The ball screw of a small linear actuator needs a bearing unit that can be assembled on the bench and then clamped into the actuator. Design the piece that holds its bearings.

- Bearings: two angular contact bearings, 8 x 22 x 7 mm, back to back. The screw's shoulder and a lock nut clamp the inner rings, whose outer faces lie 16 mm apart.
- Above: the housing's flat ceiling, inside an M38 x 1 thread about 36.9 mm across its crests. A 21 mm opening in its middle takes the lock nut.
- Below: a tube with a 32 mm bore screws into that thread. Its end face can clamp this piece against the ceiling and should centre it.
- In some actuators a polyurethane buffer, 30 mm outside and 14 mm inside, is glued underneath.
- Thrust: 2,400 N in either direction, with the screw running at up to about 1,200 rpm.

Four are needed a year.

Everything here is round and concentric, so the piece is turned from 6061 bar with a bearing seat from each end.

Both seats are 7 mm deep, so the bearings end flush. A 2 mm shoulder with a 19 mm bore is left between them. Since it keeps the outer rings apart, the lock nut can draw the two inner rings toward each other and preload the pair. The seats measure 21.99 mm for a light press. The shoulder has about 97 mm² under an outer ring, so 2,400 N presses it with 25 MPa.

Outside, a 31.96 mm body centres in the tube's bore. A rim 36.4 mm across and 3 mm thick passes the thread and is clamped between tube and ceiling; the thrust shears it with only 8 MPa. The flat lower end gives the buffer its seat. No screws or threads are needed in the piece itself.

The model, in FreeCAD:

```python
"""Bearing cartridge. Z runs up along the screw; the housing's ceiling lies at Z = -8."""

import FreeCAD as App
import Part
from FreeCAD import Vector

PILOT = 0.04
BEARING_FIT = 0.01
LEAD_IN = 0.5
TUBE_BORE = 32
THRUST_BEARING, CARTRIDGE_TOP, CARTRIDGE_L, CARTRIDGE_RIM = (8, 22, 7), -8, 16, 3  # two 708 angular contact bearings, back to back


def chamfered(profile):
    """The points of a turned profile whose corners are (r, z) or (r, z, chamfer)."""
    points = []
    for before, (r, z, *size), after in zip(profile[-1:] + profile, profile, profile[1:] + profile):
        here = Vector(r, 0, z)
        if size:
            for end in (before, after):
                direction = (Vector(end[0], 0, end[1]) - here).normalize()
                points.append(here + direction * size[0])
        else:
            points.append(here)
    return points


def section(profile):
    points = chamfered(profile)
    return Part.Face(Part.makePolygon(points + points[:1]))


CARTRIDGE_SEAT = CARTRIDGE_TOP - CARTRIDGE_RIM  # the tube's end clamps the cartridge's rim here
CARTRIDGE = [
    ((THRUST_BEARING[1] - BEARING_FIT) / 2, CARTRIDGE_TOP - CARTRIDGE_L, 0.3), ((TUBE_BORE - PILOT) / 2, CARTRIDGE_TOP - CARTRIDGE_L, LEAD_IN), ((TUBE_BORE - PILOT) / 2, CARTRIDGE_SEAT),
    (18.2, CARTRIDGE_SEAT), (18.2, CARTRIDGE_TOP, 0.3), ((THRUST_BEARING[1] - BEARING_FIT) / 2, CARTRIDGE_TOP, 0.3), ((THRUST_BEARING[1] - BEARING_FIT) / 2, CARTRIDGE_TOP - THRUST_BEARING[2]),
    (9.5, CARTRIDGE_TOP - THRUST_BEARING[2]), (9.5, CARTRIDGE_TOP - CARTRIDGE_L + THRUST_BEARING[2]), ((THRUST_BEARING[1] - BEARING_FIT) / 2, CARTRIDGE_TOP - CARTRIDGE_L + THRUST_BEARING[2])]

cartridge = section(CARTRIDGE).revolve(Vector(0, 0, 0), Vector(0, 0, 1), 360)

result = cartridge
Part.show(result)
```
